This piece joins a robot arm to the steel post inside its cart. The post is a tube, 80 mm outside and 70 mm inside, whose end lies 20 mm below the arm's seating plane. The arm's foot is 132 mm across, with a centring recess 92 mm wide and 5 mm deep. Four M6 screws on a 110 mm circle reach 11 mm below the seating plane, and a 4 mm dowel on the same circle, 45° from a screw, sets the arm's direction. On the axis, an M16 × 1.5 bulkhead connector with a 16 mm thread brings power up from the post. The deck around it has a 138 mm opening. The arm tilts the joint with up to 100 N m. We build 80 a year.

Everything here is round and centred on one axis, so I turn it from S235 bar, which also welds to the steel post. A 69.6 mm spigot, 4 mm long, centres the plate in the tube for welding.

The top carries a pilot 91.8 mm across and 3 mm high: it locates the foot with 0.2 mm of play and is 2 mm shorter than the recess. The flange is 132 mm across, like the foot, and leaves 3 mm to the deck.

At 20 mm thick it takes M6 threads 13 mm deep in blind holes. The two screw rows are 78 mm apart, so 100 N m puts about 100 / (2 × 0.078) = 640 N on each screw, which these threads bear easily. The dowel's hole is reamed, and the connector's thread runs right through the middle.

The part in build123d (millimetres):

```python
"""Arm mounting plate."""

from math import cos, radians, sin, tan
from types import SimpleNamespace as Sizes
from build123d import *

PITCH = {2: 0.4, 3: 0.5, 4: 0.7, 5: 0.8, 6: 1, 8: 1.25, 10: 1, 12: 1.75, 13: 0.75, 16: 1.5, 18: 1, 22: 1.5}  # M10 and from M13 on, fine threads
DOWEL = (4, 10)
LEAD = 0.5  # lead-in chamfer
FOOT_D = 132
FOOT_CIRCLE = 110
FOOT_PILOT = 92
POST_D = 80
POST_WALL = 5
PAD_THICK = 20
PAD_PILOT = 3
PAD_SLIP = 0.2
POST_SPIGOT = 4
WELD_PLAY = 0.2
DOWN = Vector(0, 0, -1)


def polar(r, angle, z=0.0):
    return Vector(r * cos(radians(angle)), r * sin(radians(angle)), z)


def spaced(count, first=0.0):
    return [first + k * 360 / count for k in range(count)]


def upward(face):
    return face if face.normal_at().Z > 0 else -face


def rounded(corners):
    """A face through corners (x, y), or (x, y, size): a radius if positive, a chamfer if negative."""
    edges, ends = [], []
    for before, corner, after in zip(corners[-1:] + corners[:-1], corners, corners[1:] + corners[:1]):
        at, size = Vector(*corner[:2]), corner[2] if len(corner) > 2 else 0
        u, v = ((Vector(*other[:2]) - at).normalized() for other in (before, after))
        half = radians(u.get_angle(v)) / 2
        reach = size / tan(half) if size > 0 else -size
        ends.append((at + u * reach, at + (u + v).normalized() * (size / sin(half) - size) if size > 0 else None, at + v * reach))
    for (start, middle, end), following in zip(ends, ends[1:] + ends[:1]):
        if (end - start).length > 1e-6:
            edges.append(Edge.make_line(start, end) if middle is None else Edge.make_three_point_arc(start, middle, end))
        if (following[0] - end).length > 1e-6:
            edges.append(Edge.make_line(end, following[0]))
    return upward(Face(Wire(edges)))


def turned(section):
    """Revolves a half section, drawn as (radius, z), about the z axis."""
    return revolve(Plane.XZ * section, Axis.Z)


def hole(at, along, d, depth, kind="through", sink=None, cone=None, unreamed=1):
    """kind: through, blind, reamed (blind), tapped (blind) or tapped through. sink: a counterbore (d, depth); cone: a countersink's diameter."""
    core = d - PITCH[d] if "tapped" in kind else d - 0.2 if kind == "reamed" else d
    drilled = depth + 1.6 * PITCH[d] if kind == "tapped" else depth + unreamed if kind == "reamed" else depth
    return Sizes(at=Vector(at), along=Vector(along), d=d, depth=depth, kind=kind, sink=sink, cone=cone, core=core, drilled=drilled)


def drill(holes):
    """Takes the holes out of the part that is being built."""
    tools = []
    for h in holes:
        r, point = h.d / 2, h.core / 2 / tan(radians(59))
        mouth = [(h.sink[0] / 2, 0), (h.sink[0] / 2, h.sink[1]), (r, h.sink[1])] if h.sink else [(h.cone / 2, 0), (r, h.cone / 2 - r)] if h.cone else [(r, 0)]
        foot = [(0, h.depth)] if "through" in h.kind else [(0, h.depth + point)] if h.kind == "blind" else [(h.core / 2, h.depth), (h.core / 2, h.drilled), (0, h.drilled + point)]
        section = Plane.XZ * rounded([(0, 0), *mouth, (r, h.depth), *foot])
        tools.append(Plane(h.at, z_dir=h.along) * Solid.revolve(section, 360, Axis.Z))
    add(tools, mode=Mode.SUBTRACT)


FOOT_BOLTS, FOOT_DOWEL = [polar(FOOT_CIRCLE / 2, a) for a in spaced(4, 45)], polar(FOOT_CIRCLE / 2, 0)


def pad_section():
    """The arm's mounting plate, centred in the post and welded; its top is z = 0."""
    pilot, spigot, low = (FOOT_PILOT - PAD_SLIP) / 2, POST_D / 2 - POST_WALL - WELD_PLAY, -PAD_THICK - POST_SPIGOT
    return rounded([(0, low), (spigot, low, -1), (spigot, -PAD_THICK), (FOOT_D / 2, -PAD_THICK, -1), (FOOT_D / 2, 0, -LEAD), (pilot, 0), (pilot, PAD_PILOT, -LEAD), (0, PAD_PILOT)])


def pad_holes():
    return ([hole(p, DOWN, 6, 13, "tapped") for p in FOOT_BOLTS] + [hole(FOOT_DOWEL, DOWN, DOWEL[0], DOWEL[1] / 2, "reamed")]
            + [hole((0, 0, PAD_PILOT), DOWN, 16, PAD_THICK + PAD_PILOT + POST_SPIGOT, "tapped through")])


section = pad_section()
holes = pad_holes()

with BuildPart() as part:
    turned(section)
    if holes:
        drill(holes)

result = part.part
```
